- Stops a stack of lithium pouch cells from shifting lengthwise in its battery case.
- Stack: 1.19 kg; end face 51 mm wide and 73.2 mm high, made of twelve pouches lying flat.
- The case's closed end is flat and stands 2.0 mm from the stack's end face, centred on it.
- Load: the stack's whole weight when the battery stands on end, about 12 N, plus vibration in flight.
- The pouches' edges must not be pinched.
- It goes in through the case's open end, about 155 mm deep, before the cells.
- Needed: 120 a year.

The gap is 2 mm and both faces vary a little, so the pad has to be springy. Foam 3 mm thick is squeezed by a third and keeps pressing on the stack.

It measures 44 × 66 mm. That leaves about 3.5 mm free all round the end face, so it presses on the middle of the stack and stays off the outer edges. With the battery on end, 12 N over 2,900 mm² is 4 kPa, a light load for foam.

The corners are rounded to 3 mm. The pad is laser-cut from sheet and bonded to the case's end before the cells go in, because nobody can adjust it afterwards.

CAD program (OpenSCAD, mm):

```openscad
// Cell pad.

$fn = 96;

cell_pad = [44, 66, 3];  // foam, squeezed by a third
radius = 3;

module brick(size, radius = 1) {
    linear_extrude(size[2])
        offset(r = radius)
            square([size[0] - 2 * radius, size[1] - 2 * radius], center = true);
}

brick(cell_pad, radius);
```
